A sheet folder has to pass an 800 mm door, so its two rear feet come off. Design the piece that joins a foot to the stand. Distances are behind the bend line.

The stand ends in a lug, 80 mm high. From 175 to 235 mm it fills only the outer 20 mm of the foot's 40 mm width; the inner half is yours. Two M10 x 30 socket screws come through it from outside at 212 mm, 46 mm apart in height and central, with 10 mm of lug under their heads. The foot, an 80 x 40 x 3 mm steel tube, starts at 245 mm.

Folding tips the machine backward about a line at 165 mm, with 180 N m more than its weight can hold. Both feet share this and meet the floor at 535 mm. 1,000 a year, for unheated shops.

The joint must go together on site with one key, and leave little behind the stand when it is apart. A half lap does both.

I mill it from 80 x 40 mm S235 flat bar. The lap is 20 mm thick and 59 mm long, 1 mm shorter than its recess, so the 10 mm head behind it lands squarely on the lug's end. The head covers the tube's whole end and is welded to it.

The screws go into M10 threads cut through the lap. They engage over 20 mm, twice their diameter, and there is no nut to hold on the inner side.

Each foot presses on the floor with 180 / (2 × 0.37) = 243 N. At the screws, 323 mm further forward, that is 79 N m, or 1.7 kN on each across their 46 mm spacing. This is a light load for M10. The piece is painted with the foot.

CAD program (OpenSCAD, mm):

```openscad
// Foot tongue. Closes the tube's front and laps the stand's lug, which lies on z = 0.
// x = 0 is the lug's end, 235 mm behind the bend line; x runs rearward, y along the height from its middle, z outward.
// LUG_L and FOOT_SCREW_Y count from 165 mm behind the bend line.

$fn = 96;

SCREW_D = 10;
FOOT_W = 40;
FOOT_H = 80;
LUG_L = 70;
LUG_T = FOOT_W / 2;
FOOT_SCREW_Y = 47;
FOOT_SCREW_PITCH = 46;
TONGUE_L = 59;
LAP_HEAD = 10;

eps = 0.01;

module tongue() {
    difference() {
        // Outline seen from above, head and tongue in one
        rotate([90, 0, 0])
            linear_extrude(height = FOOT_H, center = true)
                polygon([
                    [-TONGUE_L, -LUG_T],
                    [LAP_HEAD, -LUG_T],
                    [LAP_HEAD, FOOT_W / 2],
                    [0, FOOT_W / 2],
                    [0, 0],
                    [-TONGUE_L, 0]
                ]);

        // Screw holes
        for (y = [-FOOT_SCREW_PITCH / 2, FOOT_SCREW_PITCH / 2])
            translate([FOOT_SCREW_Y - LUG_L, y, -LUG_T - eps])
                cylinder(d = SCREW_D, h = LUG_T + 2 * eps);
    }
}

tongue();
```
